The deck closes a delivery robot's base and carries its superstructure. Positions are from its centre, x rearward, y to the right, in mm. Below stand M6 posts at (134, ±155), (-31, ±218), (-6, ±158) and (-139, ±52). Above stand 40 x 20 uprights at (1.5, ±233) and (83.5, ±217.5), each with two M6 threads 18 apart tangentially. The skin's inner radius is 248, and the skin must slide over.

Panel fittings: 22 mm at (173, -135) and (204, ±89); 19 mm at (222, 0); 20 mm at (177, 137); 12 mm at (182, ±14) and (182, ±41); 6.35 mm at (216, ±54); a 9 x 80 display at (145, 0). Cables pass at (43, ±228) and (112, ±205). A wall's foot is held by M4 screws at (109, 0) and (109, ±135).

People put 300 N on the front; a scanner's cover hung beneath, from M4 spacers at (-152, ±171) and (-231, 0), has 6 mm to spare over the scanner at (-185, 0). 200 a year.

Everything here meets one level, so the deck is a flat disc with holes: laser-cut 6061, then drilled, tapped and powder coated. Its radius of 245.5 mm leaves 2.5 mm for the skin to slide over.

At 4 mm thick it is stiff enough between the posts and still suits the panel fittings' nuts. The front overhangs the foremost posts by 106 mm. Over the scanner I expect 300 N to take under 1 mm of the 6; the front edge gives more and needs a test.

Posts and uprights get 6.6 mm clearance holes, sixteen in all. Panel holes are 0.15 to 0.4 mm over their fittings. The 6.5 mm ones must be plugged for coating: 0.07 mm of powder on the wall would take 0.14 of their 0.15 mm. Cable holes are 20 and 12 mm, to take grommets. Three M4 threads, plugged for coating too, hold the foot of a rear wall, and three 4.5 mm holes carry the scanner's cover.

CAD program (FreeCAD, mm):

```python
"""Deck."""

import math
import FreeCAD as App
import Part
from FreeCAD import Vector


def polar(r, degrees):
    return r * math.cos(math.radians(degrees)), r * math.sin(math.radians(degrees))


def both(*spots):
    """Each spot on the left, and its twin on the right."""
    return [(x, side * y) for side in SIDES for x, y in spots]


def spot_of(point):
    return point.x, point.y


SIDES = (-1, 1)
CLEAR = {3: 3.4, 4: 4.5, 5: 5.5, 6: 6.6, 10: 11}
R, SKIN_T = 250, 2
R_IN = R - SKIN_T
DECK_Z = 342
BROW_Z = 775
PILLAR_X, WALL_X = -20, 125
LINING_T = 1.5
PLATE_T = 4
SHELL_PLAY = 2.5
PLATE_R = R_IN - SHELL_PLAY
LIDAR_STANDOFFS = both((-139, 52))
UPPER_STANDOFFS = both((134, 155), (-31, 218), (-6, 158)) + LIDAR_STANDOFFS
UPRIGHT_W = 40
UPRIGHT_PORT = 9
UPRIGHT_R = 233
REAR_UPRIGHT_AT = 69
UPRIGHT_Z = (DECK_Z + BROW_Z) / 2
UPRIGHTS = [App.Placement(Vector(*spot, UPRIGHT_Z), App.Rotation(Vector(0, 0, 1), turn)) for side in SIDES for spot, turn in (((PILLAR_X + LINING_T + UPRIGHT_W / 2, side * UPRIGHT_R), 0), (polar(UPRIGHT_R, side * REAR_UPRIGHT_AT), side * (REAR_UPRIGHT_AT - 90)))]
UPRIGHT_SCREWS = [spot_of(place.multVec(Vector(side * UPRIGHT_PORT, 0, 0))) for place in UPRIGHTS for side in SIDES]
WALL_SCREWS = [(WALL_X - 16, y) for y in (-135, 0, 135)]
PILLAR_GROMMETS = both((43, 228))
SPEAKER_WIRE_HOLES = both((112, 205))
PILLAR_HOLE = 20
LEAD_HOLE = 12
SOCKET_HOLE = 12.3
SLOT_CEILING_SPACERS = both((-152, 171)) + [(-231, 0)]
STOP_AT = (173, -135)
BIG_BUTTONS, SMALL_BUTTON_AT, CHARGE_SOCKET_AT = both((204, 89)), (222, 0), (177, 137)  # reset and brake release; main switch
SERVICE_SOCKETS = [(182, y) for y in (-41, -14, 14, 41)]
ANTENNAS = both((216, 54))
GAUGE_AT = (145, 0)
GAUGE_BODY = (9, 80)


def holes(*patterns):
    """Patterns of (diameter, spots); the 4 mm holes are tapped M4, all others are plain."""
    return [Part.makeCylinder(d / 2, PLATE_T, Vector(x, y, 0)) for d, spots in patterns for x, y in spots]


deck = Part.makeCylinder(PLATE_R, PLATE_T)
gauge_l, gauge_w = GAUGE_BODY[0] + 0.4, GAUGE_BODY[1] + 0.4
deck = deck.cut(Part.makeBox(gauge_l, gauge_w, PLATE_T, Vector(GAUGE_AT[0] - gauge_l / 2, GAUGE_AT[1] - gauge_w / 2, 0)))
deck = deck.cut(holes((CLEAR[6], UPPER_STANDOFFS + UPRIGHT_SCREWS), (CLEAR[4], SLOT_CEILING_SPACERS), (4, WALL_SCREWS), (PILLAR_HOLE, PILLAR_GROMMETS), (LEAD_HOLE, SPEAKER_WIRE_HOLES),
                      (22.3, [STOP_AT] + BIG_BUTTONS), (19.3, [SMALL_BUTTON_AT]), (20.3, [CHARGE_SOCKET_AT]), (SOCKET_HOLE, SERVICE_SOCKETS), (6.5, ANTENNAS)))

result = deck
Part.show(result)
```
